A small steering servo needs its lower cover, 20,000 a year, which closes a 41 x 21 mm case at 6.3 mm above the underside, where the section above has a rebate of 39.4 x 19.4 mm, 0.8 deep. Four 2 mm screws with 3 x 0.6 mm heads come up at x ±17.7, y ±7.7 from the middle and mustn't stand proud; a 34.8 x 16.6 mm circuit board lies with its underside at 1.9 mm, pressed upward by a 1 mm foam pad that should be squeezed by about a third. In the end wall at -x a rubber cable bush, with a neck of 7.1 x 4.5 mm, has to be squeezed by 0.5 mm each way under the upper section's rim, whose rebate is left out there over a width of 6.2 mm. Outside, the bush stands out 2.9 mm and ends 6 mm above the underside, so that the whole can be tilted, bush first, into a chassis opening of 41.5 x 21.5 mm; it must also stand dust and knocks.

The cover is a tray with a lip, so I mould it in glass-filled PA6. The lip is 39.2 x 19.2 mm, 0.1 clear a side in its rebate, and makes the seam a step that dust has to climb.

The floor is 1.2 mm thick. With the board at 1.9 mm that leaves 0.7 for the pad, the third of squeeze asked for. A hard knock could flatten the foam, so the screw posts widen near the floor into ledges 0.2 mm below the board, which catch it.

The bush's notch is 6.6 mm wide and 4 deep, open at the rim, so the bush is laid in and the upper section presses it down. Its mouth flares to lead the rubber in. Walls are about 1.7 mm. The screw heads sink into counterbores 3.2 mm across and 1 deep. The lowest 2 mm of the outside is bevelled by about 0.6 mm, which helps the servo find its opening.

CAD program (CadQuery, mm):

```python
"""Bottom case."""

import math

import cadquery as cq

UP, DOWN = 1, -1
LENGTH = 41
WIDTH = 21
CORNER_R = 1.3
DRAFT = 0.5
LOWER_SEAM = 6.3
SEAM_BREAK = 0.15
FOOT_BEVEL, FOOT_HEIGHT, FOOT_R = 0.6, 2, 0.8
FLOOR_T = 1.2
DECK_T = 1.2
DECK_Z = 18.4
UNDER_DECK = DECK_Z - DECK_T
LIP_SIZE = (39.4, 19.4, 0.6)
LIP_H = 0.8
TRAY = (37.6, 17.6)
FIT_PLAY = 0.1  # a side, wherever a face that stays as moulded locates a part
LEAD_IN = 0.3
INSIDE_R = 0.4
SCREW_X, SCREW_Y = 17.7, 7.7
SCREW_AT = [(i * SCREW_X, j * SCREW_Y) for i in (-1, 1) for j in (-1, 1)]
SCREW_CLEAR_D = 2.4
COUNTERBORE_D = 3.2
COUNTERBORE_DEPTH = 1
POST_R = 2
LEDGE_R = 3
LEDGE_GAP = 0.2
MOTOR_L = 14
BOARD_T = 0.8
MOTOR_GAP = 0.5
BOARD_TOP = UNDER_DECK - MOTOR_L - MOTOR_GAP
BOARD_Z = BOARD_TOP - BOARD_T
BUSH_NOTCH = (6.6, 4)


def level(z, way=UP):
    return cq.Workplane(cq.Plane((0, 0, z), (1, 0, 0), (0, 0, way)))


def plate(size, grow=0):
    """A rounded rectangle (length, width, corner radius), larger all round by grow."""
    return (
        cq.Sketch()
        .rect(size[0] + 2 * grow, size[1] + 2 * grow)
        .vertices()
        .fillet(max(size[2] + grow, 0.2))
        .reset()
    )


def cornered(size, post_r):
    """A rectangle with its corners cut round the four case screws."""
    x, y = size[0] / 2, size[1] / 2
    px, py = SCREW_X - post_r, SCREW_Y - post_r
    points = [
        (x, -py), (x, py), (px, py), (px, y), (-px, y), (-px, py),
        (-x, py), (-x, -py), (-px, -py), (-px, -y), (px, -y), (px, -py),
    ]
    at_posts = cq.selectors.BoxSelector((-px - 0.1, -py - 0.1, -1), (px + 0.1, py + 0.1, 1))
    return (
        cq.Sketch()
        .polygon(points + points[:1])
        .vertices(at_posts)
        .fillet(post_r)
        .reset()
        .vertices("<X or >X or <Y or >Y")
        .fillet(INSIDE_R + 0.1)
        .reset()
    )


BODY = (LENGTH, WIDTH, CORNER_R)
FOOT = (LENGTH - 2 * FOOT_BEVEL, WIDTH - 2 * FOOT_BEVEL, FOOT_R)

body_h = LOWER_SEAM - FOOT_HEIGHT
case = level(LOWER_SEAM, DOWN).placeSketch(plate(BODY)).extrude(body_h, taper=DRAFT)
body_end = plate(BODY, grow=-body_h * math.tan(math.radians(DRAFT)))
foot = (
    cq.Workplane("XY")
    .placeSketch(plate(FOOT), body_end.moved(cq.Location(cq.Vector(0, 0, FOOT_HEIGHT))))
    .loft(ruled=True)
)
case = case.union(foot).faces(">Z").edges().chamfer(SEAM_BREAK)

# Lip, and the notch for the bush with its lead-in
rim, ledge_z = LOWER_SEAM + LIP_H, BOARD_Z - LEDGE_GAP
lip = (
    level(LOWER_SEAM)
    .placeSketch(plate(LIP_SIZE, grow=-FIT_PLAY))
    .extrude(LIP_H)
    .faces(">Z")
    .edges()
    .chamfer(SEAM_BREAK)
)
case = case.union(lip)

notch_x = (-LENGTH / 2 - 1, -TRAY[0] / 2 + 0.2)
notch_l = notch_x[1] - notch_x[0]
half = BUSH_NOTCH[0] / 2
notch = (
    level(LOWER_SEAM, DOWN)
    .center(sum(notch_x) / 2, 0)
    .rect(notch_l, BUSH_NOTCH[0])
    .extrude(BUSH_NOTCH[1], taper=DRAFT)
)
lead_in = (
    cq.Workplane("YZ", origin=(notch_x[0], 0, 0))
    .polyline([
        (-half, LOWER_SEAM),
        (half, LOWER_SEAM),
        (half + LEAD_IN, rim),
        (-half - LEAD_IN, rim),
    ])
    .close()
    .extrude(notch_l)
)
case = case.cut(notch).cut(lead_in)

# Tray: the screw posts widen at the floor into ledges, which catch the board if a knock flattens its pad
tray = level(rim, DOWN).placeSketch(cornered(TRAY, POST_R)).extrude(rim - ledge_z, taper=DRAFT)
well = (
    level(ledge_z, DOWN)
    .placeSketch(cornered([v - 0.2 for v in TRAY], LEDGE_R))
    .extrude(ledge_z - FLOOR_T)
)
case = case.cut(tray).cut(well)
case = (
    case.faces(cq.selectors.NearestToPointSelector((0, 0, FLOOR_T)))
    .edges()
    .fillet(INSIDE_R)
)

screw_holes = (
    level(rim, DOWN).pushPoints(SCREW_AT).circle(SCREW_CLEAR_D / 2).extrude(rim, taper=DRAFT)
)
counterbores = level(0).pushPoints(SCREW_AT).circle(COUNTERBORE_D / 2).extrude(COUNTERBORE_DEPTH)
case = case.cut(screw_holes).cut(counterbores)

result = case
```
